This is the rotating shell of a drone motor: it joins magnet ring, shaft and propeller. Four per craft, 8,000 a year. Heights are from the motor's mounting face, in mm.

- Steel magnet ring: 27.8 outside diameter, from 5 to 12.2 high, bonded in.
- Shaft: pressed in from below; its seat is 5.23 in diameter, above a 6.6 collar whose face is at 13.8.
- Propeller: hub 12.8 across, bore 5.1, with a moulding stub of up to 0.5 round the bore. A nut on the shaft clamps it down. Its seat may be no higher than 17.6, or the nut runs out of thread.
- Fixed parts inside: the base's feet reach up to 4, and the windings to 12.8 out to a radius of 10.5.

It turns at 31,000 rpm and passes 0.19 N m in bursts, with 15 N of thrust. The windings get hot. Keep the outside under 32.

At 31,000 rpm everything must run true, so the bell is turned inside and out from 7075-T6 bar, and only its windows are milled.

The skirt is just 0.48 mm thick and 28.8 mm across. That is enough because the bonded steel ring backs it. A shoulder at 12.2 mm sets the ring's height. The 5.2 mm bore grips the shaft with 0.03 mm of interference.

The propeller sits on a flat ring from 8.5 to 11.6 mm in diameter, 17.3 mm up. Inside it a recess 0.6 mm deep clears the moulding stub, which would otherwise tilt the hub. Torque passes by friction at a mean radius of 5 mm: 0.19 / 0.005 = 38 N. At a friction of 0.2, the nut must clamp with 190 N, and 15 N more for the thrust that lifts the hub off its seat.

Six large and six small windows leave V-shaped spokes, save weight and let air reach the windings. The underside stays 1 mm above the windings near the hub and slopes down only towards the rim.

The model, in build123d:

```python
"""Bell."""

from math import acos, sin, tan
from build123d import *

GLUE = 0.02
RING_OUT = 13.9
RING_Z = 5
RING_H = 7.2
BELL_R, BELL_TOP, BELL_SEAT_D, BELL_HUB_Z, WINDOWS = 14.4, 17.3, 5.2, 13.8, 6
BELL_SECTION = [(BELL_SEAT_D / 2 + 0.3, BELL_HUB_Z), (9.5, BELL_HUB_Z), (12.7, 12.9), (12.7, RING_Z + RING_H), (RING_OUT + GLUE, RING_Z + RING_H), (RING_OUT + GLUE, RING_Z - 0.2),
                (BELL_R, RING_Z - 0.2), (BELL_R, 13.2), (13.6, 14), (5.8, 16.5), (5.8, BELL_TOP), (BELL_SEAT_D / 2, BELL_TOP), (BELL_SEAT_D / 2, BELL_HUB_Z + 0.3)]
GATE_RECESS_D, GATE_RECESS_H = 8.5, 0.6  # in the propeller's seat, so that the vestige of the hub's gate stands free
LARGE_WINDOW, SMALL_WINDOW = [(6.4, 0), (6.4, 2.3), (12.2, 2.3), (12.6, 0)], [(7, 0), (12.3, 3), (12.3, 0)]
DOWN = (Align.CENTER, Align.CENTER, Align.MAX)


def outline(points, radius=0, plane=Plane.XY):
    """A polygon with round corners; a third number in a point is that corner's own radius."""
    corners = []
    if sum(p[0] * q[1] - p[1] * q[0] for p, q in zip(points, points[1:] + points[:1])) < 0:
        points = points[::-1]
    for before, here, after in zip(points[-1:] + points[:-1], points, points[1:] + points[:1]):
        p, r = Vector(*here[:2]), here[2] if len(here) > 2 else radius
        a, b = (Vector(*before[:2]) - p).normalized(), (Vector(*after[:2]) - p).normalized()
        if a.dot(b) < -0.99999:
            continue
        half = acos(a.dot(b)) / 2
        corners.append((p + a * (r / tan(half)), p + (a + b).normalized() * (r / sin(half) - r), p + b * (r / tan(half))) if r else (p,))
    edges = []
    for corner, following in zip(corners, corners[1:] + corners[:1]):
        if len(corner) == 3:
            edges.append(Edge.make_three_point_arc(*corner))
        if (following[0] - corner[-1]).length > 1e-6:
            edges.append(Edge.make_line(corner[-1], following[0]))
    return plane * Face(Wire(edges))


def flipped(points):
    return [(p[0], -p[1], *p[2:]) for p in points]


def whole(half):
    """A symmetric outline from its half at y >= 0, mirrored across the x axis."""
    return half + flipped([p for p in half if p[1]])[::-1]


def level(z):
    return Plane.XY.offset(z)


def section(points):
    """A half section (r, z) to be revolved."""
    return outline(points, 0, Plane.XZ)


def bell_windows():
    """One large window, and the small one in the fork of the next spoke."""
    return [Rot(0, 0, turn * 360 / WINDOWS) * outline(whole(window), 0.85, level(RING_Z + RING_H)) for window, turn in ((LARGE_WINDOW, 0), (SMALL_WINDOW, 0.5))]


with BuildPart() as bell:
    revolve(section(BELL_SECTION), Axis.Z)
    with Locations((0, 0, BELL_TOP)):
        Cylinder(GATE_RECESS_D / 2, GATE_RECESS_H, align=DOWN, mode=Mode.SUBTRACT)
    for k in range(WINDOWS):
        for window in bell_windows():
            extrude(Rot(0, 0, k * 360 / WINDOWS) * window, 6, mode=Mode.SUBTRACT)

result = bell.part
```
